- Six of these join a robot console's plastic shell to the metal panel that closes its back, three on each side: 360 a year.
- Datum: the point on the panel's front face where an M4 screw comes through from behind.
- The shell's inner face runs forward past this point, 10.9 mm outward of it at the panel, and closes in by 1.5°.
- A second M4 screw comes through the shell, square to its face, 37 mm forward of the panel.
- Toward the middle, a metal flange leaves nearly 24 mm of room.
- The shell is taken off for service, so both threads must stand repeated use.
- Staff pushing the robot by its handles put up to 80 N on each block.
- One shape should serve left and right.

The two screws enter almost at right angles, one face leans 1.5°, and 360 a year hardly justify a mould. Printed in PA12, the lean and both hole directions come for nothing.

The block is a wedge 46 mm long. Its outer face follows the shell's lean, so the screw pulls the shell flat and doesn't bend it. It is 20 mm thick at the panel and about 16 mm at the far end, where less is needed.

Both holes are 5 mm wide and 12 mm deep, for M4 threaded inserts 8 mm long, since bare nylon threads would wear with each service. Behind the shell's screw nearly 5 mm of material remains. The holes lie far enough apart, the first ending 12 mm in and the second 37 mm forward, not to meet.

At 24 mm high and symmetrical about its middle, the block can be turned over, and so fits either side.

The part in FreeCAD (millimetres):

```python
"""Shell block."""

import math
import FreeCAD as App
import Part
from FreeCAD import Vector

CONSOLE_HALF = 246
SHELL_T = 4
SHELL_DRAFT = 1.5  # flanks and crown lean so much to leave the forming tool
SHELL_SCREW_X = -42
SHELL_BLOCK_Y, SHELL_BLOCK_L = 231, 46
BACK_X = -5
INSERT_HOLE = {4: 5, 5: 6}
X, Z = Vector(1, 0, 0), Vector(0, 0, 1)


def sin(degrees):
    return math.sin(math.radians(degrees))


def cos(degrees):
    return math.cos(math.radians(degrees))


def tan(degrees):
    return math.tan(math.radians(degrees))


def hole(point, out, d, depth, above=0):
    return Part.makeCylinder(d / 2, depth + above, point + out * above, -out)


def make_shell_block():
    """Screwed to the back panel at the origin; the shell is screwed to its leaning outer face. Forward is -x, outward +y."""
    def flank(x):
        return CONSOLE_HALF - SHELL_T + (BACK_X + x) * tan(SHELL_DRAFT) - SHELL_BLOCK_Y

    points = [(-SHELL_BLOCK_L, flank(-SHELL_BLOCK_L)), (-SHELL_BLOCK_L, -6), (-16, -9), (0, -9), (0, flank(0))]
    outline = Part.makePolygon([Vector(x, y, -12) for x, y in points + points[:1]])
    lug = Part.Face(outline).extrude(Z * 24)

    out = Vector(-sin(SHELL_DRAFT), cos(SHELL_DRAFT), 0)
    screw = Vector(SHELL_SCREW_X - BACK_X, CONSOLE_HALF + SHELL_SCREW_X * tan(SHELL_DRAFT) - SHELL_BLOCK_Y, 0)
    return lug.cut([
        hole(Vector(0, 0, 0), X, INSERT_HOLE[4], 12, 1),
        hole(screw - out * SHELL_T, out, INSERT_HOLE[4], 12, 1),
    ])


result = make_shell_block()
Part.show(result)
```
